The back of a robot's forearm is a flat cast face with a 38 mm service opening. Please design the cover that closes it. People lead the arm by hand, so they will touch it and lean on it.

The wrist's axis is the origin, and x points to the forearm's front. The face runs from x = 49.5 to -157. Its half width is 49.5 at x = 0, 34 at -46, 26 at -105 and 17 at -152, with a smooth outline. Four M3 threads go through its 5 mm wall at (0, ±25) and (-100, ±4.5). Nothing may stand more than 50 mm off the face.

A flat trim plate, 1.5 mm thick, will be taped on top and must hide the screws. The setting is a dry room. Yearly need: 1,500.

A curved, hollow shape at 1,500 a year is work for an injection mould. PC-ABS is tough enough to be leaned on and comes in the final colour, so there is no painting.

The rim follows the cast face. From there the sides lean inward all the way up, which gives the draft. The top is 39 mm high at the wrist's axis and slopes down toward the rear. Walls start at 2.2 mm at the rim. The roof is 3 mm thick, with a recess 1 mm deep for the trim plate, which leaves 2 mm under it.

Screw heads on the outside would show, and long screws from the roof would squeeze it. So four wells go down from the recess, and the M3 heads sit only 3 mm above the cast face. An 8 mm screw then uses the full 5 mm of thread. All four wells open inside the recess, so the plate hides them. The wells also act as posts under the roof where a hand presses.

The model, in CadQuery:

```python
"""Forearm cover."""

import cadquery as cq

DRAFT = 0.012  # slope of the screw wells' sides, inside and out

COVER_SCREWS_AT = ((0, 25), (-100, 4.5))  # in each half
PLASTIC_WALL = 2.2
CAP_SEAT = 3


def cones(places, z, bottom_radius, top_radius, height):
    cone = cq.Solid.makeCone(bottom_radius, top_radius, height)
    return (
        cq.Workplane("XY", origin=(0, 0, z))
        .pushPoints(places)
        .eachpoint(lambda at: cone.moved(at), useLocalCoordinates=True)
    )


def cap_bosses(outer, room, places, height, seat):
    """Adds bosses for M3 screws whose heads lie at the height of seat."""
    skin_side = outer.cut(cones(places, seat, 3, 3 + DRAFT * height, height))
    inside = (
        room
        .cut(cones(places, 0, 4.7, 4.7 + DRAFT * height, height))
        .union(cones(places, -0.5, 1.8, 1.7, seat + 1))
    )
    return skin_side, inside


# A long cap, open side down, with a white plate in its top.
EDGE = (  # half of its outline, from +x round to -x
    (49.5, 0), (43, 25), (25, 43), (0, 49.5), (-25, 44), (-46, 34),
    (-72, 28), (-105, 26), (-136, 25), (-152, 17), (-157, 0),
)
HEIGHT = 39  # over the joint's axis
SLOPE = 0.12  # of its top along x
LEVELS = ((0, 0), (1, 0.45), (5, 0.78), (13, 1))  # inset and share of the height
SCREWS = [(x, way * y) for x, y in COVER_SCREWS_AT for way in (1, -1)]
PLATE_RIM = 2.5


def outline(inset, share=0, drop=0):
    other_half = [(x, -y) for x, y in EDGE[-2:0:-1]]
    curve = cq.Edge.makeSpline([cq.Vector(*p) for p in (*EDGE, *other_half)], periodic=True)
    points = []
    for k in range(44):
        p, along = curve.positionAt(k / 44), curve.tangentAt(k / 44)
        x, y = p.x - along.y * inset, p.y + along.x * inset
        points.append(cq.Vector(x, y, share * (HEIGHT + SLOPE * x) - drop))
    return cq.Wire.assembleEdges([cq.Edge.makeSpline(points, periodic=True, parameters=list(range(45)))])


def loft(wires, ruled=False):
    return cq.Workplane(obj=cq.Solid.makeLoft(wires, ruled))


plate_inset = LEVELS[-1][0] + PLATE_RIM - 0.2
outer = loft([outline(inset, share) for inset, share in LEVELS]).cut(
    loft([outline(plate_inset - grow, 1, drop) for grow, drop in ((0, 1), (0.2, -1))], ruled=True)
)
room = loft([
    outline(inset + PLASTIC_WALL * (1 - share / 2), share, 0.5 + 2.5 * share ** 2)
    for inset, share in LEVELS
])
skin_side, inside = cap_bosses(outer, room, SCREWS, HEIGHT + 8, CAP_SEAT)

result = skin_side.cut(inside)
```
